Germanium is brittle, and the thermal camera's window must survive the impact test of IEC 60079-0. Something has to take the blow in front of it.

- The blow is 20 J, from a steel hemisphere of 25 mm diameter.
- The window lies 8 mm behind the front face of its steel ring. That ring is 114 mm across, with a 2 mm chamfer outside. Its opening is 68 mm and widens to 74 mm at the face.
- The camera looks straight through, so every bit of metal costs heat signal. Leave at least half of the 68 mm opening clear.
- Coal dust and water must be easy to wash out.

The guard stays on the ring for life. 50 a year.

Two demands pull against each other: openings small enough to stop the hammer, and little metal in the view. A honeycomb wastes the least, because its webs are equally wide everywhere.

I use seven hexagons, 19.5 mm across flats, with 3.5 mm webs, laser-cut from 5 mm sheet of 304. They clear 2,305 of 3,632 mm², or 63 %.

The 25 mm hemisphere sinks 12.5 - √(12.5² - 9.75²) = 4.7 mm into such an opening. That is less than the 5 mm thickness, so it can't touch the window through a hole. What remains is how far the guard itself gives. I estimate 3 mm of the 8 mm gap at 20 J, and that must be tested.

The disc is 90 mm across. It lies on 8 mm of the ring's face all round and is welded there at its edge. Tumbling takes the burrs off, and the large holes rinse clean.

The part in CadQuery (millimetres):

```python
"""Window guard."""

import math
import cadquery as cq

GUARD_T = 5
GUARD_PITCH, GUARD_WEB = 23, 3.5
GUARD_D = 90


def circle(pcd, count, start=0):
    """Points on a bolt circle."""
    angles = [math.radians(start + 360 * k / count) for k in range(count)]
    return [(pcd / 2 * math.cos(a), pcd / 2 * math.sin(a)) for a in angles]


def make_window_guard():
    """Is welded to the front face of the window's steel ring, 8 mm clear of the germanium. I estimate that it gives 3 of those 8 mm under the 20 J blow of IEC 60079-0; that must be tested."""
    corners = circle((GUARD_PITCH - GUARD_WEB) / math.cos(math.radians(30)), 6, start=30)
    profile = (
        cq.Sketch()
        .circle(GUARD_D / 2)
        .push([(0, 0), *circle(2 * GUARD_PITCH, 6)])
        .polygon([*corners, corners[0]], mode="s")
    )
    return cq.Workplane("XY").placeSketch(profile).extrude(GUARD_T)


result = make_window_guard()
```
